A long lifting handle on an underwater vehicle bends too much in the middle. Design the support that joins it to the foot below, at mid-span.

Measure heights from the foot's top face. The foot has a round socket, 16.2 mm across and 36 mm deep. The handle is a level stainless tube, 16 mm outside, with its axis at +40 mm, directly above the socket. Both joints are permanent.

The crane may hook in right here, so the support takes the full 700 N in tension. The handle floods when the vehicle dives. It has a 4 mm hole in its underside above your part, and the water must run out through your part on deck, above the foot. Keep the outside smooth for hands and ropes. It is wetted by sea water, and 60 are needed a year.

Water has to pass down the inside and the socket takes a 16 mm round, so I saw the post from 16 × 1.5 mm tube in stainless 316.

The lower end is square and goes to the bottom of the socket. The upper end is coped to the handle's 8 mm radius for a close weld. With two equal tubes, a full cope would run out to knife edges that burn away. I stop the post 3 mm below the handle's axis, which leaves the tips about 0.6 mm thick.

A 4 mm drain goes through one wall, 8 mm above the foot, clear of its weld. Water from the handle should run out there, but as drawn it hardly will: the handle's only hole is the 4 mm one in its underside, and air can't get in past the water. The handle needs a second 4 mm hole, in its top above the post. Even then a little water stays in the socket below.

Strength is no issue. With the drain taken off, 62 mm² carry 700 N at 11 MPa.

CAD program (CadQuery, mm):

```python
"""Handle post. Halves the handle's span, and drains it. The foot's top face lies at z = 508."""

import cadquery as cq

SKID_T = 6
LOWER_FLOAT_H = 58
FLOOR_T = 2
FLOOR_Z = SKID_T + LOWER_FLOAT_H
UPPER_FLOAT_H = 64
HOOP_D = 25
TUBE_WALL = 1.5
CAGE_H = 350
LOWER_HOOP_Z = FLOOR_Z + FLOOR_T + HOOP_D / 2
UPPER_HOOP_Z = LOWER_HOOP_Z + CAGE_H
UPPER_FLOAT_Z = UPPER_HOOP_Z + HOOP_D / 2
TOP_Z = UPPER_FLOAT_Z + UPPER_FLOAT_H
HANDLE_D = 16
HANDLE_Z = 548
HANDLE_POST_SHORT = 3
DRAIN_D = 4
FOOT_LIP = 3
FOOT_SOCKET = 36

HANDLE_START = TOP_Z + FOOT_LIP - FOOT_SOCKET
HANDLE_POST_DRAIN = (HANDLE_D / 2, 0, TOP_Z + FOOT_LIP + 2 * DRAIN_D)

handle = (
    cq.Workplane("XZ", origin=(0, 0, HANDLE_Z))
    .circle(HANDLE_D / 2)
    .extrude(HANDLE_D, both=True)
)
drain = (
    cq.Workplane("YZ", origin=HANDLE_POST_DRAIN)
    .circle(DRAIN_D / 2)
    .extrude(-HANDLE_D / 2)
)

post = (
    cq.Workplane("XY", origin=(0, 0, HANDLE_START))
    .circle(HANDLE_D / 2)
    .circle(HANDLE_D / 2 - TUBE_WALL)
    .extrude(HANDLE_Z - HANDLE_POST_SHORT - HANDLE_START)
    .cut(handle)
    .cut(drain)
)

result = post
```
